Each of a toy drone's four rotors turns on one of these, so 400,000 are needed a year. Heights are in mm above the underside of the 1 mm cover plate on which the pod's rim stands. Two bronze bushes with 2.04 bores sit at z 1.7–3.7 and z 10–12. A plastic gear with a 2.0 bore fills z 3.9–9.25 between them, and a plastic hub has a 1.8 bore from z 13.3 to 16.8. Torque reaches 5.4 mN·m at 7,700 rpm, and the rotor lifts with 0.46 N, which must end up on the upper bush with 0.05 of play. The gear goes on first, then the shaft enters the upper bush from below, and the hub is pressed on last. Damp grass is likely.

Assembly from below decides the steps. Everything above the collar must pass a 2.04 mm bush, so the hub's knurl is only 1.9 mm over its crests, while the gear's, below the collar, can be 2.1. Both cut into their plastic bores and carry the torque without glue or flats.

A collar 3.2 mm across and 0.7 thick takes the lift. It ends 0.05 mm under the upper bush and also stops the gear.

At this volume the blank is cut from stainless wire and the collar upset in a header, which wastes far less metal than turning from 3.2 mm bar. Only the two bush journals are ground. Type 304 resists damp.

Torque is no concern: 5.4 N·mm on a core of about 1.8 mm under the hub's knurl gives 5 MPa of shear. The shaft is 15.5 mm long, and its bare lower end can stand on an anvil while the hub is pressed on.

The model, in build123d:

```python
"""Rotor shaft."""

from build123d import *

BUSH_LENGTH = 2
LOWER_BUSH = 1.7
UPPER_BUSH = 10
SHAFT_D, SHAFT_LOW, SHAFT_TOP, THRUST_D, THRUST_THICK = 2, 1.3, 16.8, 3.2, 0.7
FLOAT_UP, FLOAT_DOWN = 0.05, 0.2  # running, the shaft's collar bears on the upper bush; pressed from above, the gear's hub bears on the lower one
GEAR_HUB = (LOWER_BUSH + BUSH_LENGTH + FLOAT_DOWN, UPPER_BUSH - FLOAT_UP - THRUST_THICK)
GEAR_KNURL_D = 2.1
GEAR_KNURL = (4.9, GEAR_HUB[1])
HUB_KNURL_D = 1.9
HUB_LOW = 13.3


def anticlockwise(points):
    area = sum(a[0] * b[1] - a[1] * b[0] for a, b in zip(points, points[1:] + points[:1]))
    return points if area > 0 else points[::-1]


def outline(points, plane=Plane.XY):
    points = anticlockwise(points)
    with BuildSketch(plane) as sketch:
        Polygon(*[p[:2] for p in points], align=None)
        for p in points:
            if p[2:] and p[2]:
                fillet(sketch.vertices().sort_by_distance((p[0], p[1], 0))[0], p[2])
    return sketch.sketch


def turned(profile, at=(0, 0), mode=Mode.ADD):
    """A half section (radius, z), revolved about an upright axis."""
    revolve(outline(profile, Plane((*at, 0), x_dir=(0, 1, 0), z_dir=(1, 0, 0))), Axis((*at, 0), (0, 0, 1)), mode=mode)


r, gear, hub, (low, high) = SHAFT_D / 2, GEAR_KNURL_D / 2, HUB_KNURL_D / 2, GEAR_KNURL
with BuildPart() as shaft:
    turned([(0, SHAFT_LOW), (r - 0.2, SHAFT_LOW), (r, SHAFT_LOW + 0.3), (r, low), (gear, low), (gear, high),
            (THRUST_D / 2, high), (THRUST_D / 2, high + THRUST_THICK, 0.15), (r, high + THRUST_THICK),
            (r, HUB_LOW), (hub, HUB_LOW), (hub, SHAFT_TOP - 0.3), (hub - 0.2, SHAFT_TOP), (0, SHAFT_TOP)])

result = shaft.part
```
